Two of these posts hold down the battery packs of a cargo drone, one at each end of the pair. Each stands on the frame's lower plate, held by an M5 × 12 screw through 2.5 mm of sheet, and carries a 3 mm clamping bar on top, which the crew fastens by hand with an M5 × 12 thumb screw. The packs are 120 mm high and rest on 8 mm foam that should be squeezed by 2.5 mm; their ends are 10 mm from the post's axis, and a rough landing can pull each post upward with 140 N.

The post's length sets the squeeze on the foam: 120 + 8 − 2.5 = 125.5 mm. The bar presses the packs down until it lands on the posts, so the crew cannot overtighten it onto the batteries.

I use 12 mm bright bar in 6061-T6. Its 6 mm radius leaves 4 mm to the packs, and there is ample wall round an M5 thread. The 140 N load is trivial for this section.

Both ends are faced and tapped M5, 14 mm deep. The lower screw enters 9.5 mm and the thumb screw 9 mm, so neither can bottom before it clamps. With the same thread at both ends, the post cannot be fitted upside down. A lathe does all of it from bar, and anodising finishes it.

The part in build123d (millimetres):

```python
"""Battery post."""

import math
from build123d import *

PITCH = {2.5: 0.45, 3: 0.5, 4: 0.7, 5: 0.8, 6: 1, 8: 1.25}
PLATE_Z = 30
PACK_H = 120
PAD_T = 8
PAD_SQUEEZE = 2.5
PACK_TOP = -PLATE_Z + PAD_T - PAD_SQUEEZE + PACK_H
PACK_POST_D = 12


def tan(degrees):
    return math.tan(math.radians(degrees))


def chamfered(profile):
    """The corners of a lathe profile; a third figure at a corner is its chamfer."""
    out = []
    for before, corner, after in zip([profile[-1], *profile], profile, [*profile[1:], profile[0]]):
        here = Vector(corner[:2])
        ends = [here + (Vector(p[:2]) - here).normalized() * corner[2] for p in (before, after)] if len(corner) > 2 else [here]
        out += [(p.X, p.Y) for p in ends]
    return out


def turned(profile, axis=Axis.Z):
    """A profile of (radius, place along the axis), revolved about Z or X."""
    corners = chamfered(profile)
    with BuildPart() as part:
        with BuildSketch(Plane.XZ):
            with BuildLine():
                Polyline(*(corners if axis == Axis.Z else [(x, r) for r, x in corners]), close=True)
            make_face()
        revolve(axis=axis)
    return part.part


def ring_profile(outside, bore, length, edge=0.3):
    return [(bore / 2, 0), (outside / 2, 0, edge), (outside / 2, length, edge), (bore / 2, length)]


def drill_depth(size, depth):
    """How deep the tapping drill goes for a blind thread."""
    return depth + 3 * PITCH[size]


def tapped(size, depth):
    """The room of a blind tapped hole, from z = 0 down, with its drill point."""
    core, deep = (size - PITCH[size]) / 2, drill_depth(size, depth)
    return turned([(0, 0), (size / 2, 0), (size / 2, -depth), (core, -depth), (core, -deep), (0, -deep - core / tan(59))])


def post(d, length, size, depth):
    """A round post, tapped at both ends."""
    hole = tapped(size, depth)
    with BuildPart() as part:
        add(turned(ring_profile(d, 0, length)))
        with Locations(Pos(0, 0, length), Rot(180, 0, 0)):
            add(hole, mode=Mode.SUBTRACT)
    return part.part


PACK_POST = (PACK_POST_D, PACK_TOP + PLATE_Z, 5, 14)

result = post(*PACK_POST)
```
